Inside a hand clamp, a short strut passes the lever's push to the pawl. I'd like you to draw it. Annual need: 400.

The lever's pin is the origin; the pawl's pin is 16.14 mm away, 40° below the outward horizontal. Both are 5 mm h6 pins, greased, and both turn in the strut. It runs in forks 10 mm wide. The lever's own pivot pin, also 5 mm, crosses the fork 9 mm from the origin, so the strut has to pass it. The push is 2,900 N at most; a pull, when a stuck lid is pried open, is smaller.

The strut also carries the upper end of the clamp's spring: 9.4 mm outside, 1.4 mm wire, up to 90 N from below. The centre of that end lies 2 mm inward of the origin and 8 mm below it. As the clamp moves, the spring rocks up to 14° on the strut and must not slip off.

Strut and spring seat are one piece, which saves a joint in very little room. The body is 9.6 mm thick, 0.2 mm a side in the fork, with round ends of 4.5 mm radius. That leaves 2 mm to the pivot pin.

The pins press on their holes with 2,900 / (5 × 9.6) = 60 MPa. Beside the spring seat the body narrows to about 7.8 mm, where the mean compression is 2,900 / 75 = 39 MPa. 42CrMo4 at 30 HRC carries this easily and wears well at the pins. The holes are reamed to 5.03 mm, and their spacing is held closely because it sets the toggle.

The spring rests on a blade 1.5 mm thick. Its shoulders carry the coil, and a tang 5.8 mm wide stands 2 mm into the 6.6 mm bore, so the spring can rock but not slide off. At 14° the coil's edge moves 4.7 × sin 14° = 1.1 mm; the reliefs beside the blade give 1.4 mm there.

It is profiled from flat bar in two set-ups and black nickel plated.

CAD program (build123d, mm):

```python
"""Link."""

from math import atan2, cos, degrees, radians, sin
from build123d import *

PIN_FREE = 5.03
LINK_T = 9.6
SPAN = 18
CRANK, PAWL_ARM, EYE_R, PAST_CENTRE = 9, 17.5, 4.5, 4
BLADE_T, TANG_W, TANG_H, SEAT_R, ROCK_ROOM = 1.5, 5.8, 2, 2.5, 1.9
LINK_SEAT, LINK_SLANT = Vector(-2, -8), 40


def polar(length, angle):
    return Vector(length * cos(radians(angle)), length * sin(radians(angle)))


def heading(way):
    return degrees(atan2(way.Y, way.X))


def side(point):
    """A point of the clamp's side view, in space."""
    return Vector(point.X, 0, point.Y)


CRANK_ANGLE = heading(Vector(SPAN, -PAWL_ARM)) + PAST_CENTRE
CRANK_PIN = polar(CRANK, CRANK_ANGLE)
LINK_L = (Vector(SPAN, -PAWL_ARM) - CRANK_PIN).length
LINK_EYE = polar(LINK_L, -LINK_SLANT)
DOWN = (Align.CENTER, Align.CENTER, Align.MAX)


def outline(*corners):
    """A polygon from corners (x, y) or (x, y, radius)."""
    with BuildSketch() as shape:
        Polygon(*[corner[:2] for corner in corners], align=None)
        for x, y, radius in (corner for corner in corners if len(corner) == 3):
            fillet(shape.vertices().sort_by_distance((x, y, 0))[0], radius)
    return shape.sketch


def blade_reliefs():
    """The round ends of the slots either side of the link's blade."""
    return [LINK_SEAT + (hand * (BLADE_T / 2 + SEAT_R), ROCK_ROOM - SEAT_R) for hand in (1, -1)]


def link_outline():
    front, tip = blade_reliefs()[0].X, LINK_SEAT.Y - TANG_H
    with BuildSketch() as shape:
        with Locations(LINK_EYE / 2):
            SlotCenterToCenter(LINK_L, 2 * EYE_R, rotation=-LINK_SLANT)
        add(outline((-EYE_R, 0), (-EYE_R, tip), (front, tip), (front, 0)))
        with Locations(*[end - (0, TANG_H) for end in blade_reliefs()]):
            SlotCenterToCenter(2 * TANG_H, 2 * SEAT_R, rotation=90, mode=Mode.SUBTRACT)
    return shape.sketch


with BuildPart() as link:
    with BuildSketch(Plane.XZ):
        add(link_outline())
        with Locations((0, 0), LINK_EYE):
            Circle(PIN_FREE / 2, mode=Mode.SUBTRACT)
    extrude(amount=LINK_T / 2, both=True)
    with Locations(side(LINK_SEAT)), Locations((0, LINK_T / 2), (0, -LINK_T / 2)):  # the blade's shoulders
        Box(2 * SEAT_R, LINK_T - TANG_W, TANG_H, align=DOWN, mode=Mode.SUBTRACT)

result = link.part
```
